The reel of a chainsaw starter: it turns a pull into torque and carries the pawl that drives the engine.

Heights from the crankcase face, radii from the post's axis, mm.
- Post: 9.9 across. Boss face at 23.5; 16 mm washer with its top at 6.9.
- Rope: 4 thick, leaves at height 18. 700 to 850 must unwind in three turns or more. 300 N, also on its end knot (8 across).
- Engine's teeth: inside radius 28, up to height 12. Never touch them.
- Pawl: 8 mm pivot at radius 15, reaching up to 19.8; blade from 6.2 to 12.1, swinging 60°. Driving, its shoulder pushes back with 780 N, 9.3 from the pivot.
- Spring: inner coil of radius 13.8, heights 24.8 to 30.8, with an inward hook. Its case starts at 23.5, with a hole of radius 15.5.
- Cover ribs from radius 46.5.
- Outdoors, -30 to 70 °C; 50,000 a year.

One moulding in PA6-GF30 combines reel, bearing, pawl seat and spring arbor. Two slides form the groove; the bore is reamed to 10 mm.

The rope winds as a flat spiral in a 4.5 mm groove. From a drum of 27 mm radius, seven half-turns give 771 mm of stroke and reach a radius of 43 mm, inside the 45 mm rim.

The 780 N from the pawl is the hard load. Its backing is a block between the pivot's boss and the hub's rim, with a 1.2 mm root radius. A pad thickens the rim there from 26 to 27 mm, still 1 mm clear of the teeth. Peak tension is estimated at 107 MPa, to be tested. Elsewhere the hub is cored out, with six 1.6 mm ribs.

The arbor is an open ring with a chamfered end. It slides into the spring, whose hook drops into the gap. A notch in the lower flange holds the rope while the preload is wound on.

The part in FreeCAD (millimetres):

```python
"""Rope rotor."""

from math import radians, tan

import FreeCAD as App
import Part
from FreeCAD import Vector

rope_z = 18
ceiling_z = 31
boss_z = 23.5
rope_d = 4
rope_bend_r = 4.5
bore_d = 10
end_play = 0.35
washer_d = 16
rotor_r, drum_r, drum_wall, rope_groove, rotor_wall, notch_w = 45, 27, 3, 4.5, 2.5, 5
hub_r, hub_z, hub_ribs, hub_rib_t, seat_wall = 26, 6.2, (60, 100, 140, 220, 270, 320), 1.6, 2.4
sleeve_r, sleeve_z, arbor_r, arbor_wall, arbor_gap, arbor_lead, mould_draft = 7.2, 6.9, 13.4, 2.8, 50, 1, 0.6
pivot_x = 15
heel_r = 4
pawl_play = 0.15
seat_round = 1.2
tip_r = 32.5
back_angle = 45
pad_r = 27
pad_arc = 35
pad_foot = 0.6
core_x = 23
core_l = 7
core_w = 2.8
pawl_folded = 115
pawl_swing = 60
hook_angle = 45
web_z, flange_z = rope_z + rope_groove / 2, rope_z - rope_groove / 2
pawl_seat_z = flange_z - rotor_wall
origin, z_axis = Vector(0, 0, 0), Vector(0, 0, 1)
pawl_place, pawl_out = (
    App.Placement(Vector(pivot_x, 0, 0), App.Rotation(z_axis, pawl_folded - a)) for a in (0, pawl_swing)
)
backing = pawl_out * App.Placement(origin, App.Rotation(z_axis, -back_angle))


def slope(angle):
    return tan(radians(angle))


def flat(points, z):
    """Horizontal face with these corners."""
    return Part.Face(Part.makePolygon([Vector(x, y, z) for x, y in points + points[:1]]))


def profile(points):
    """Upright face in the XZ plane, to be revolved."""
    return Part.Face(Part.makePolygon([Vector(x, 0, z) for x, z in points + points[:1]]))


def rounded(face, radius, is_round):
    """The face's outline, with a fillet at each corner that is_round picks."""
    normal = face.normalAt(0, 0)
    prism = face.extrude(normal)
    corners = [
        e for e in prism.Edges
        if abs(e.tangentAt(e.FirstParameter).dot(normal)) > 0.9 and is_round(e.Vertexes[0].Point)
    ]
    prism = prism.makeFillet(radius, corners)
    return min(prism.Faces, key=lambda f: f.CenterOfMass.dot(normal)).OuterWire


def drafted(wire, height, draft):
    """Prism along Z that narrows away from its wire."""
    end = wire.makeOffset2D(-abs(height) * slope(draft)).Wires[0]
    return Part.makeLoft([wire, end.translated(Vector(0, 0, height))], True, True)


def rope_hole():
    """Through the drum's wall; its flanks are rounded to the rope's bend, and make a funnel for threading."""
    half, knot_side, mouth = rope_d / 2 + 0.3, drum_wall - drum_r + 0.4, 0.4 - drum_r
    flank = [(knot_side, half), (mouth, half), (mouth, 1.5 * rope_d), (mouth - 2, 1.5 * rope_d)]
    hole = flat(flank + [(x, -y) for x, y in reversed(flank)], flange_z + 0.1).extrude(Vector(0, 0, rope_groove - 0.2))
    bends = [
        e for e in hole.Edges
        if abs(e.CenterOfMass.x - mouth) < 0.1 and abs(e.CenterOfMass.y) < half + 0.1
    ]
    return hole.makeFillet(rope_bend_r - rope_d / 2, bends)


def backing_core():
    """From the spring's side, between the pivot's boss and the drum; it leaves the seat its floor."""
    top, r, y = web_z + rotor_wall, core_w / 2, (core_l - core_w) / 2
    a, b = Vector(core_x + r, y, top), Vector(core_x - r, y, top)
    c, d = Vector(core_x - r, -y, top), Vector(core_x + r, -y, top)
    slot = Part.Wire([
        Part.Arc(a, Vector(core_x, y + r, top), b).toShape(),
        Part.makeLine(b, c),
        Part.Arc(c, Vector(core_x, -y - r, top), d).toShape(),
        Part.makeLine(d, a),
    ])
    return drafted(slot, flange_z - top, 1)


bore, lean, flare = bore_d / 2, (web_z - hub_z) * slope(mould_draft), (rotor_r - drum_r) * slope(0.9)

hub_base = Vector(0, 0, hub_z)
rim, sleeve = (Part.Face(Part.Wire(Part.makeCircle(r, hub_base))) for r in (drum_r - drum_wall, sleeve_r))
ribs = [
    Part.makePlane(drum_r, hub_rib_t, Vector(0, -hub_rib_t / 2, hub_z)).rotated(origin, z_axis, a) for a in hub_ribs
]
boss_wall = Part.makePlane(pivot_x, seat_wall, Vector(0, -seat_wall / 2, hub_z))
# the pivot's boss, and the block that backs the pawl and ties the boss to the hub's rim
boss_r = heel_r + seat_wall
block = [
    Vector(pivot_x, boss_r, hub_z), Vector(pivot_x + drum_r, boss_r, hub_z),
    Vector(pivot_x + drum_r, -boss_r, hub_z), Vector(pivot_x, -boss_r, hub_z),
]
boss_end = Part.Arc(block[3], Vector(pivot_x - boss_r, 0, hub_z), block[0]).toShape()
boss = Part.Face(Part.Wire([Part.makeLine(p, q) for p, q in zip(block, block[1:])] + [boss_end]))
cores = rim.cut([sleeve, *ribs, boss_wall, boss])
hub_cores = [
    drafted(
        rounded(core, 0.7, lambda p: abs(p.x - pivot_x) > 0.01),  # the block runs smoothly into the boss
        web_z - hub_z,
        mould_draft,
    )
    for core in cores.Faces
]

# an open ring: its chamfer enters the spring's eye, and the hook drops into the gap
arbor_mid, arbor_arc = arbor_r - arbor_wall / 2, 361.5 - arbor_gap
arbor_z, arbor_top = web_z + rotor_wall, ceiling_z - 0.8
side = [
    (arbor_wall / 2, arbor_z),
    (arbor_wall / 2 - (arbor_top - arbor_lead - arbor_z) * slope(mould_draft), arbor_top - arbor_lead),
    (arbor_wall / 2 - (arbor_top - arbor_z) * slope(mould_draft) - arbor_lead, arbor_top),
]
outer = [(arbor_mid + x, z) for x, z in side]
inner = [(arbor_mid - x, z) for x, z in reversed(side)]
ring = profile(outer + inner).revolve(origin, z_axis, arbor_arc)
ring_end = profile([(arbor_mid, arbor_z), *outer, (arbor_mid, arbor_top)]).revolve(
    Vector(arbor_mid, 0, 0), z_axis, 180
)
arbor = (
    ring.fuse(ring_end.mirror(origin, Vector(0, 1, 0)))
    .fuse(ring_end.rotated(origin, z_axis, arbor_arc))
    .rotated(origin, z_axis, arbor_gap + hook_angle)
)

seat = [backing.multVec(Vector(x, -heel_r, pawl_seat_z)) for x in (0, 2 * tip_r)]
seat += [pawl_place.multVec(Vector(x, heel_r, pawl_seat_z)) for x in (2 * tip_r, 0)]
seat_top = Part.makePolygon(seat + seat[:1])
seat_mouth = seat_top.makeOffset2D((pawl_seat_z - hub_z) * slope(mould_draft), 2).Wires[0]
# its sides are the pawl's two stops
recess = Part.makeLoft([seat_mouth.translated(Vector(0, 0, hub_z - pawl_seat_z)), seat_top], True, True)
recess = recess.makeFillet(seat_round, max(recess.Faces, key=lambda f: f.CenterOfMass.z).Edges)

outline = [
    (bore, sleeve_z + 0.4), (bore + 0.4, sleeve_z), (bore + 0.4, hub_z),
    (hub_r - lean / 2, hub_z), (hub_r, pawl_seat_z), (rotor_r, pawl_seat_z), (rotor_r, flange_z - flare),
    (drum_r, flange_z), (drum_r, web_z), (rotor_r, web_z + flare), (rotor_r, web_z + rotor_wall),
    (sleeve_r, web_z + rotor_wall), (sleeve_r - 0.1, boss_z - end_play),
    (bore + 0.4, boss_z - end_play), (bore, boss_z - end_play - 0.4),
]
section = rounded(
    profile(outline), 0.8, lambda p: p.x > drum_r - 0.5 and flange_z - 1 < p.z < web_z + 1
)
washer_seat = Part.makeCone(
    washer_d / 2 + 0.4, washer_d / 2 + 0.5, sleeve_z - hub_z, Vector(0, 0, sleeve_z), Vector(0, 0, -1)
)
pad = profile([
    (hub_r - 1, hub_z), (pad_r - lean / 2, hub_z), (pad_r, pawl_seat_z - pad_foot),
    (pad_r + pad_foot, pawl_seat_z), (hub_r - 1, pawl_seat_z),
]).revolve(origin, Vector(0, 0, -1), pad_arc)
pivot_hole = Part.makeCone(
    heel_r + pawl_play + lean / 2, heel_r + pawl_play - lean / 2, web_z - hub_z, Vector(pivot_x, 0, hub_z)
)

# notch for winding the preload on
notch_l = notch_w + 1
notch_out, notch_in = notch_w / 2 + 1, notch_w / 2 + 1 - notch_l / slope(80)
notch_x = rotor_r - 1
notch = flat([
    (notch_x + notch_l / 2, -notch_out), (notch_x + notch_l / 2, notch_out),
    (notch_x - notch_l / 2, notch_in), (notch_x - notch_l / 2, -notch_in),
], pawl_seat_z).extrude(Vector(0, 0, rotor_wall))

rotor = (
    Part.Face(section)
    .revolve(origin, z_axis, 360)
    .fuse(pad)
    .fuse(arbor)
    .cut(washer_seat)
    .cut(hub_cores)
    .cut(recess)
    .cut(pivot_hole)
    .cut(rope_hole())
    .cut(backing_core())
    .cut(notch)
    .removeSplitter()
)

result = rotor
Part.show(result)
```
